Under the platform of an ankle rehabilitation robot, this part hangs the upper ball joint of a push rod. From the ball's centre, with x level toward the rod, the platform's underside is 33 mm up and has screw holes for M5 at (12, -4) and (28, -7), and a 20 mm window at (-19, -2). The joint's socket has its foot 22 mm from the centre, on an axis that leans 41° from upright, back from the rod. That foot is 33 mm across with two flats 27 mm apart, and its M10 shank is 14.5 mm long and takes an 8.4 mm nut. The rod's force is up to 1.25 kN in use and 1.9 kN in a rare stall. With the toe down it runs nearly level, mostly along x. Nine are needed each year.

Two flat seats, 41° apart, are a strip with one bend. The shank leaves 14.5 - 8.4 = 6.1 mm under its nut, so the strip is 6 mm thick, and 28 mm wide.

Strength is settled at the bend, where the strip's middle is 30 mm from a nearly level force: 1.9 kN × 30 mm = 57 N m on 28 x 6 mm gives up to 340 MPa in a straight strip, and the tight curve raises that about 1.3 times on the inside of the bend, to 440 MPa. S355 yields at 355 MPa, so a stall overstrains the inside skin, and twist adds to it. The bend folds only at 1.5 × 168 mm³ × 355 MPa = 89 N m, so it holds, but it may take a slight set: a stall must stay rare, and after one the anchor is checked on a 41° gauge and replaced if it has bent. In use it is about 225 MPa, and 290 MPa on the inside of the bend.

The inside radius is 6 mm. The sloping leg is flat for 13.6 mm from the socket's hole, so one of the socket's flats, 13.5 mm from its axis, has to face the bend.

Laser cutting gives the outline with its round end. The 10.5 mm hole and two M5 threads are drilled in a jig after bending, so errors of the bend's place do not move the holes. An error of its angle still moves the ball, by nearly 0.5 mm a degree, so the bend is first trued to 41° ± 0.5° on a gauge. That leaves 0.25 mm, no more than the shank's play in its hole. The nut's corner rises into the platform's window.

The part in build123d (millimetres):

```python
"""Anchor. A bent strip about the centre of its ball; x runs along it, toward the rod."""

import math
from dataclasses import dataclass
from build123d import *

def polar(radius, angle):
    return (radius * math.cos(math.radians(angle)), radius * math.sin(math.radians(angle)))


def top(z):
    return Plane.XY.offset(z)


PITCH = {3: 0.5, 4: 0.7, 5: 0.8, 6: 1, 8: 1.25, 10: 1.5, 12: 1.75}
CLEAR = {3: 3.4, 4: 4.5, 5: 5.5, 6: 6.6, 8: 9, 10: 10.5}


@dataclass
class Holes:
    """A pattern of holes that enter through a face. Spots are (x, y) of the piece on a top or bottom face."""

    face: Plane
    spots: list
    d: float
    depth: float
    kind: str = "drill"  # drill, ream or tap
    through: bool = True
    bore: tuple = None  # counterbore: diameter, depth
    sink: float = 0  # countersink's diameter
    pitch: float = 0

    @property
    def mouths(self):
        level = abs(self.face.z_dir.Z) > 0.999
        return [Vector(x, y, self.face.origin.Z) if level else self.face.from_local_coords((x, y)) for x, y in self.spots]

    @property
    def lead(self):
        return self.pitch or PITCH[self.d]

    @property
    def core(self):
        """Diameter of the drill."""
        return round(self.d - (self.lead if self.kind == "tap" else 0.2 if self.kind == "ream" else 0), 2)

    @property
    def drilled(self):
        """Depth of the full drill: a blind thread or reamed hole has room below it."""
        return self.depth + (0 if self.through or self.kind == "drill" else 0.5 if self.kind == "ream" else 2.5 * self.lead)


SOCKET_H = 22
ANCHOR_DROP = 33
ANCHOR_TILT = 41
ANCHOR_SCREWS = [(12, -4), (28, -7)]
ANCHOR_W, ANCHOR_T, ANCHOR_BEND_R, ANCHOR_END = 28, 6, 6, 38
ANCHOR_SEAT = Plane((0, 0, 0), (polar(1, ANCHOR_TILT)[0], 0, polar(1, ANCHOR_TILT)[1]), (-polar(1, ANCHOR_TILT)[1], 0, polar(1, ANCHOR_TILT)[0]))
ANCHOR_HOLES = [
    Holes(top(ANCHOR_DROP), ANCHOR_SCREWS, 5, ANCHOR_T, "tap"),
    Holes(ANCHOR_SEAT.offset(SOCKET_H + ANCHOR_T), [(0, 0)], CLEAR[10], ANCHOR_T)]
DOWN = (Align.CENTER, Align.CENTER, Align.MAX)


def drill(*patterns):
    for holes in patterns:
        with Locations(*[Plane(mouth, z_dir=holes.face.z_dir) for mouth in holes.mouths]):
            Cylinder(holes.d / 2, holes.depth, align=DOWN, mode=Mode.SUBTRACT)
            if holes.drilled > holes.depth:
                Cylinder(holes.core / 2, holes.drilled, align=DOWN, mode=Mode.SUBTRACT)
            if holes.bore:
                Cylinder(holes.bore[0] / 2, holes.bore[1], align=DOWN, mode=Mode.SUBTRACT)
            if holes.sink:
                Cone(holes.d / 2, holes.sink / 2, (holes.sink - holes.d) / 2, align=DOWN, mode=Mode.SUBTRACT)


ANCHOR_CORNER = ((ANCHOR_DROP - ANCHOR_T) * polar(1, ANCHOR_TILT)[0] - SOCKET_H) / polar(1, ANCHOR_TILT)[1]  # where its two lower faces meet
ANCHOR_SETBACK = ANCHOR_BEND_R * math.tan(math.radians(ANCHOR_TILT / 2))
ANCHOR_LEG = ANCHOR_SEAT.to_local_coords(Vector(ANCHOR_CORNER, 0, ANCHOR_DROP - ANCHOR_T)).X - ANCHOR_SETBACK  # from the socket's hole to the bend
ANCHOR_BEND_X, ANCHOR_TOE_R = ANCHOR_CORNER + ANCHOR_SETBACK, 10

with BuildPart() as anchor:
    with BuildSketch(top(ANCHOR_DROP - ANCHOR_T)) as foot:
        with Locations((ANCHOR_BEND_X, 0)):
            Rectangle(ANCHOR_END - ANCHOR_BEND_X, ANCHOR_W, align=(Align.MIN, Align.CENTER))
        fillet(foot.vertices().group_by(Axis.X)[-1], ANCHOR_TOE_R)
    extrude(amount=ANCHOR_T)
    revolve(anchor.faces().sort_by(Axis.X)[0], Axis((ANCHOR_BEND_X, 0, ANCHOR_DROP - ANCHOR_T - ANCHOR_BEND_R), (0, -1, 0)), ANCHOR_TILT)
    with BuildSketch(ANCHOR_SEAT.offset(SOCKET_H)):
        Circle(ANCHOR_W / 2)
        Rectangle(ANCHOR_LEG, ANCHOR_W, align=(Align.MIN, Align.CENTER))
    extrude(amount=ANCHOR_T)
    drill(*ANCHOR_HOLES)

result = anchor.part
```
